A hose reel has a 30 mm square stub at each end and must lift straight out upward. This part holds and drives one end. From its face toward the reel, the stub reaches 23 mm in; a chain wheel with a 42 mm bore and four M8 screws on a 63 mm circle seats at 69 mm; two 35 mm bearings with their spacer lie from 79 to 117 mm, secured by a circlip. A separate keeper with two M8 screws, 55 mm apart, closes the pocket. The stub may tilt 1 degree. It brings up to 2.4 kN and 400 N m, and the chain pulls with 4 kN. The wall it passes through has an 88 mm hole. A drag brake's pad presses on the journal's end, 123 mm from the face, with 2.5 kN and gives 9 N m. 60 a year, used in wet and grit.

Head, wheel seat and journal must run true to each other, so this is one turned piece of C45, 123 mm long and zinc plated. The 80 mm head clears the wall's hole by 4 mm all round.

A pocket is milled 25 mm deep and 30.4 mm wide. The 0.4 mm of play lets the stub tilt, and the mouth flares 6 mm to each side to guide it in from above. A flat on each side of the mouth has an M8 thread for the keeper.

The chain wheel centres on a 42 mm pilot and is screwed to the back of the head, so the journal carries no torque but the brake's 9 N m. At the first bearing's middle, bending is at most 2.4 × 76 + 4 × 14.5 = 240 N m, or 57 MPa in 35 mm. The journal is 34.98 mm, so the bearings slide on; retaining compound keeps their inner rings from creeping on the turning journal. The circlip passes the brake's thrust to the bearings; the side of its groove, 106 mm², bears 2500 / 106 = 24 MPa.

CAD program (OpenSCAD, mm):

```openscad
// Outer chuck.

$fn = 96;
eps = 0.01;

PITCH = 1.25;  // M8
BEARING_SLIDE = 0.01;

STUB = 30;
STUB_CORNER = 3;
CHUCK_D = 80;
CHUCK_SLOT = 25;
CHUCK_PLAY = 0.4;
CHUCK_FLARE = 6;
KEEPER_SEAT = 21;
KEEPER_XS = [-27.5, 27.5];
OUTER_HEAD = 69;
CHUCK_PILOT = 42;
PILOT_L = 10;
JOURNAL_D = 35;
JOURNAL_END = 6;
CLIP_D = 33;  // groove for a DIN 471 circlip of 35
CLIP_W = 1.6;
HOUSING_L = 38;
WHEEL_BOLTS = [for (k = [0:3]) 63 / 2 * [cos(45 + 90 * k), sin(45 + 90 * k)]];

CHUCK_HALF = (STUB + CHUCK_PLAY) / 2;

// Thread to depth, core hole two pitches further, and the drill's point.
module blind_tap(d, depth) {
    core = (d - PITCH) / 2;
    end = depth + 2 * PITCH;
    rotate_extrude()
        polygon([[0, -eps], [d / 2, -eps], [d / 2, depth], [core, depth],
                 [core, end], [0, end + 0.6 * core]]);
}

// From the end of the journal to the back of the head.
function chuck_stem(head) =
    let (shoulder = head + PILOT_L,
         r = JOURNAL_D / 2 - BEARING_SLIDE,
         end = shoulder + HOUSING_L + JOURNAL_END)
    [[r - 1, end], [r, end - 1], [r, shoulder],
     [CHUCK_PILOT / 2 - 0.5, shoulder], [CHUCK_PILOT / 2 - 0.02, shoulder - 0.5],
     [CHUCK_PILOT / 2 - 0.02, head], [CHUCK_D / 2, head]];

module chuck_mouth() {
    offset(r = STUB_CORNER) offset(delta = -STUB_CORNER)
        translate([-CHUCK_HALF, -STUB / 2])
            square([2 * CHUCK_HALF, CHUCK_D + STUB / 2]);
    half = [[CHUCK_HALF, KEEPER_SEAT - CHUCK_FLARE],
            [CHUCK_HALF + CHUCK_FLARE, KEEPER_SEAT],
            [CHUCK_D, KEEPER_SEAT], [CHUCK_D, CHUCK_D]];
    polygon(concat(half, [for (i = [3:-1:0]) [-half[i][0], half[i][1]]]));
}

// A head with a flared pocket that takes the reel's square stub from above, on a journal for two 6207 bearings.
// z runs from the head's face away from the reel; above is +y.
module chuck(head) {
    stem = chuck_stem(head);
    groove = head + PILOT_L + HOUSING_L;
    difference() {
        rotate_extrude()
            difference() {
                polygon(concat([[0, stem[0][1]]], stem, [[CHUCK_D / 2, 0], [0, 0]]));
                translate([CLIP_D / 2, groove]) square([CHUCK_D / 2, CLIP_W]);
            }
        translate([0, 0, -eps])
            linear_extrude(CHUCK_SLOT + eps) chuck_mouth();
        for (x = KEEPER_XS)
            translate([x, KEEPER_SEAT, CHUCK_SLOT / 2])
                rotate([90, 0, 0]) blind_tap(8, 16);
    }
}

difference() {
    chuck(OUTER_HEAD);
    for (p = WHEEL_BOLTS)
        translate([p[0], p[1], OUTER_HEAD])
            rotate([180, 0, 0]) blind_tap(8, 14);
}
```
